- Last gear of a small actuator: it turns the output spindle, and its ends stop the travel.
- Spindle seat: 7.03 mm diameter, 2.6 mm long. The joint must carry 0.21 N m both ways, with no room for a screw.
- Driving pinion: 9 teeth, module 0.3, 20° pressure angle, profile shift +0.45, face 3.3 mm, centre 8.97 mm from the spindle. It turns 51/9 times as fast as this part.
- Working swing: ±40° about the middle position.
- Case: fixed stop faces 110° each side of the pinion's direction. They must be met at ±50°.
- Stalls at full torque can end any press: 36,500 presses in five years.
- Greased, dry rooms. 60,000 a year.

A wheel of 51 teeth has a pitch radius of 7.65 mm, so 0.21 N m puts 27 N on a tooth. Over a 2.5 mm face at module 0.3 that is 36 MPa of unit load, and roughly 125 MPa at the root. Moulded plastic would not last; hardened steel is comfortable.

I sinter a plain fan and hob the teeth afterwards, because module 0.3 is too fine to press in powder. Then it is hardened and the bore is ground.

Only part of the wheel is needed. Seventeen teeth span 120°, so each end stands 60° from the middle and meets its stop after 50°. A profile shift of −0.45 matches the pinion.

The 7.00 mm bore is 0.03 mm tight on the spindle. This keeps the ring in tension, so the back has a 5.3 mm radius, a wall of 1.8 mm, and 1 mm radii where it meets the fan.

The part in CadQuery (millimetres):

```python
"""Output sector."""

import math
import cadquery as cq

STAGE_4 = (0.3, 9, 51, 0.45)
PRESSURE_ANGLE = 20
ROOT_FILLET = 0.3
CUT = (1.25, 0.03)
SECTOR_TEETH, SECTOR_BACK_R = 17, 5.3
SECTOR_ROOT_R = 1  # where the fan meets its back, which the press fit keeps in tension
SECTOR_ANGLE = SECTOR_TEETH * 360 / STAGE_4[2]
SECTOR_T = 2.5
SEAT_D = 7


def polar(radius, degrees):
    return radius * math.cos(math.radians(degrees)), radius * math.sin(math.radians(degrees))


def wheel_tip(stage):
    module, _, wheel, shift = stage
    return module * (wheel / 2 + 1 - shift)


def gear_gap(module, teeth, shift, tip, dedendum, backlash):
    """The outline of a gap about +x, with involute flanks and a rounded root."""
    pressure = math.radians(PRESSURE_ANGLE)
    base = module * teeth / 2 * math.cos(pressure)
    root, blend = module * (teeth / 2 - dedendum + shift), module * ROOT_FILLET

    def half_gap(radius):
        roll = math.acos(min(base / radius, 1))
        half = (math.pi / 2 - 2 * shift * math.tan(pressure) + backlash / module) / teeth
        return math.degrees(half - math.tan(pressure) + pressure + math.tan(roll) - roll)

    def flank(side):
        return [polar(r, side * half_gap(r)) for r in radii]

    knee, end = root + blend, tip + module / 20
    radii = [knee + (end - knee) * (k / 4) ** 1.5 for k in range(5)]
    floor = half_gap(knee) - math.degrees(blend / root)
    lower, upper = flank(-1), flank(1)[::-1]
    return (
        cq.Workplane("XY")
        .moveTo(*polar(root, -floor))
        .radiusArc(lower[0], -blend)
        .spline(lower[1:], includeCurrent=True)
        .lineTo(end + module / 2, 0)
        .lineTo(*upper[0])
        .spline(upper[1:], includeCurrent=True)
        .radiusArc(polar(root, floor), -blend)
        .threePointArc((root, 0), polar(root, -floor))
        .close()
    )


def fan(radius, angle, back_radius, root_radius, thickness):
    """A fan about +x on a round back, rounded where they meet."""
    back = cq.Workplane("XY").circle(back_radius).extrude(thickness)
    return (
        cq.Workplane("XY")
        .lineTo(*polar(radius, -angle / 2))
        .threePointArc((radius, 0), polar(radius, angle / 2))
        .close()
        .extrude(thickness)
        .union(back)
        .edges("|Z")
        .edges("<X")
        .fillet(root_radius)
    )


tip = wheel_tip(STAGE_4)
gap = gear_gap(STAGE_4[0], STAGE_4[2], -STAGE_4[3], tip, *CUT).extrude(SECTOR_T).val()
gaps = (
    cq.Workplane("XY")
    .polarArray(0, -SECTOR_ANGLE / 2, SECTOR_ANGLE, SECTOR_TEETH + 1)
    .eachpoint(lambda loc: gap.moved(loc))
)

sector = (
    fan(tip, SECTOR_ANGLE, SECTOR_BACK_R, SECTOR_ROOT_R, SECTOR_T)
    .cut(gaps)
    .cut(cq.Workplane("XY").circle(SEAT_D / 2).extrude(SECTOR_T))
)

result = sector
```
